Design the shaft that carries shoulder torque out of an exoskeleton's back unit to the arm. Positions are from the suit's middle.
- Two 6005 ball bearings (25 × 47 × 12) lie at 71 to 83 and 220 to 232 mm, in one housing that ends at 232.
- A crank, 50 mm wide and centred at 112, drives the shaft. A cylinder pushes it with up to 7.6 kN on a lever of up to 60 mm.
- Spacers fill the gaps between crank and bearings, and the whole row must be clamped endwise.
- The arm's yoke bolts on at 242: four M8 screws at ±28 by ±14 mm, a 6 mm pin 28 mm off the axis, along the ±14 direction and on the same side as the crank's key, and a 30 mm recess, 4 deep.
- At the inner end an encoder reads a magnet in a 12 mm aluminium carrier, 10 long. Steel must stay clear of the magnet.
- Ten a year, the same for both sides.

The worst torque is 7.6 kN × 60 mm = 456 N·m. In the 25 mm that the bearings allow, this is 149 MPa of shear. The cylinder's push between the bearings adds 204 N·m of bending, or 133 MPa. Together they make about 290 MPa before the keyway's notch, so the shaft is quenched and tempered 42CrMo4.

An 8 × 7 × 45 key, sunk 4 mm, takes the torque from the crank.

The flange is turned in one with the shaft, 78 mm across and 8 thick, and its M8 threads go right through. A joint there would have to carry the whole torque again. A 30 mm spigot centres the yoke, and a pin hole clocks it. Between flange and bearing a 31 mm shoulder bears on the inner ring only. At the other end an M25 × 1.5 thread takes a lock nut, which clamps the row against that shoulder. A 0.5 mm radius joins the shoulder to the 25 mm seat, because the full 149 MPa of shear passes there and a crack could start in a sharp corner. The bearing's own corner, at least 0.6 mm, clears that.

The inner end is bored for the carrier, and opened to 18 mm over the first 5 mm to keep steel off the magnet.

The model, in CadQuery:

```python
"""Shoulder shaft. Along z, measured from the suit's middle."""

from math import sqrt
import cadquery as cq

LEAD_IN = 0.5
DOWEL_D = 6
DIAMOND_SHANK = 6
SHOULDER_RAM_X = 112
LARGE_BORE, LARGE_RING, LARGE_PITCH = 25, 32, 1.5  # bearing 6005
SHAFT_END = 8
SEAT_R = 0.5  # where the bearing seat meets its shoulder; the bearing's own corner is at least 0.6
CARRIER = (12, 10)
GLUE_GAP = 0.1
CARRIER_RELIEF = (18, 5)
PIN_PLAY = 0.04
BLOCK_X = (71, 85, 139, 166, 232)  # shoulder block: inner cheek, outer cheek, end of the boss
KEY = (8, 7, 45)
KEY_DEPTH = 4
FLANGE_X, FLANGE_D, SPIGOT_D, SPIGOT_H = (234, 242), 78, 30, 3
YOKE_SCREW_D = 8
YOKE_SCREWS = [(x, y) for x in (-28, 28) for y in (-14, 14)]
YOKE_DOWELS = [(0, 28)]

inner, outer, end = BLOCK_X[0], BLOCK_X[4], FLANGE_X[1] + SPIGOT_H
start = inner - SHAFT_END
flange_h = FLANGE_X[1] - FLANGE_X[0]
shaft_r = LARGE_BORE / 2
root_r = (LARGE_BORE - 1.4 * LARGE_PITCH) / 2
relief = 2.5
spigot_r = (SPIGOT_D - PIN_PLAY) / 2

# Threaded end, bearing seat, flange and spigot
body = (
    cq.Workplane("XZ")
    .moveTo(0, start)
    .lineTo(shaft_r - LEAD_IN, start)
    .lineTo(shaft_r, start + LEAD_IN)
    .lineTo(shaft_r, inner + 2 - relief)
    .lineTo(root_r, inner + 2 - relief)
    .lineTo(root_r, inner + 2)
    .lineTo(shaft_r, inner + 2)
    .lineTo(shaft_r, outer - SEAT_R)
    .threePointArc(
        (shaft_r + SEAT_R * (1 - sqrt(0.5)), outer - SEAT_R * (1 - sqrt(0.5))),
        (shaft_r + SEAT_R, outer),
    )
    .lineTo((LARGE_RING - 1) / 2, outer)
    .lineTo((LARGE_RING - 1) / 2, FLANGE_X[0])
    .lineTo(FLANGE_D / 2, FLANGE_X[0])
    .lineTo(FLANGE_D / 2, FLANGE_X[1])
    .lineTo(spigot_r, FLANGE_X[1])
    .lineTo(spigot_r, end - LEAD_IN)
    .lineTo((SPIGOT_D - 1) / 2, end)
    .lineTo(0, end)
    .close()
    .revolve(360, (0, 0, 0), (0, 1, 0))
)

# Carrier seat in the threaded end
carrier = (
    cq.Workplane("XY", origin=(0, 0, start))
    .circle(CARRIER_RELIEF[0] / 2)
    .extrude(CARRIER_RELIEF[1])
    .union(
        cq.Workplane("XY", origin=(0, 0, start))
        .circle((CARRIER[0] + GLUE_GAP) / 2)
        .extrude(CARRIER[1])
    )
)

# Keyway
key = (
    cq.Workplane(
        cq.Plane(
            origin=(0, shaft_r - KEY_DEPTH, SHOULDER_RAM_X),
            xDir=(0, 0, 1),
            normal=(0, 1, 0),
        )
    )
    .slot2D(KEY[2], KEY[0])
    .extrude(KEY[1])
)
body = body.cut(carrier).cut(key)

# Yoke screws and dowel through the flange
result = (
    body.copyWorkplane(cq.Workplane("XY", origin=(0, 0, FLANGE_X[1])))
    .pushPoints(YOKE_SCREWS)
    .hole(YOKE_SCREW_D, flange_h)
    .pushPoints(YOKE_DOWELS)
    .cboreHole(DOWEL_D - 0.2, DOWEL_D, DIAMOND_SHANK + 0.4, flange_h)
)
```
